Every router spindle we ship needs a plate with its electrical and speed limits: 380 V, 12 kW, 12,000 to 24,000 rpm, IP55. Electricians and machine operators read it with the spindle in place, so use the space there is.

It goes on the front of the anodised aluminium release cylinder. The flat there is 121 mm wide and 56 mm high, between bevelled edges. A screw plug in a 5 mm hole lies 35 mm left of the flat's centre and 1 mm below it. The plug is sunk 0.5 mm, seals an air passage and isn't opened in service, so it may be covered. The plate carries no load, but it gets wood dust and wiping for the spindle's whole life. We build 400 spindles a year, with one plate each.

The text should be as large as the face allows, so the plate nearly fills it: 120 × 55 mm on a flat of 121 × 56 mm. The 0.5 mm left on every side keeps the edges off the bevels, where they could be caught and lifted.

It is laser-cut from 0.5 mm 5052 aluminium sheet. That lies close to the body, doesn't rust, and expands with the aluminium behind it. The corners have a 2 mm radius, so that a cleaning cloth doesn't snag.

The plate is bonded on and has no holes. Screws or rivets would need four more holes in the wall of an air cylinder and would take space from the text. The sunk plug lies below the surface, so the plate passes flat over it.

A blank plate would tell nobody the limits, and plain surface print would wear off under dust and wiping. So the text is engraved 0.1 mm deep, which leaves 0.4 mm of sheet under it, and is filled with black enamel before the plate is bonded on. The speed range is the longest line, and takes up most of the plate's length with figures about 9 mm high.

The model, in CadQuery:

```python
"""Rating plate."""

import cadquery as cq

LABEL_W, LABEL_H, LABEL_T, LABEL_R = 120, 55, 0.5, 2
TEXT = ["380 V  12 kW", "12,000-24,000 rpm", "IP55"]
TEXT_SIZE, TEXT_PITCH, TEXT_DEPTH = 12, 16, 0.1

result = (
    cq.Workplane("XY")
    .box(LABEL_W, LABEL_H, LABEL_T, centered=(True, True, False))
    .edges("|Z")
    .fillet(LABEL_R)
)

# Engraved text, filled with black enamel before the plate is bonded on
for k, line in enumerate(TEXT):
    result = result.cut(
        cq.Workplane("XY", origin=(0, (1 - k) * TEXT_PITCH, LABEL_T - TEXT_DEPTH))
        .text(line, TEXT_SIZE, TEXT_DEPTH)
    )
```
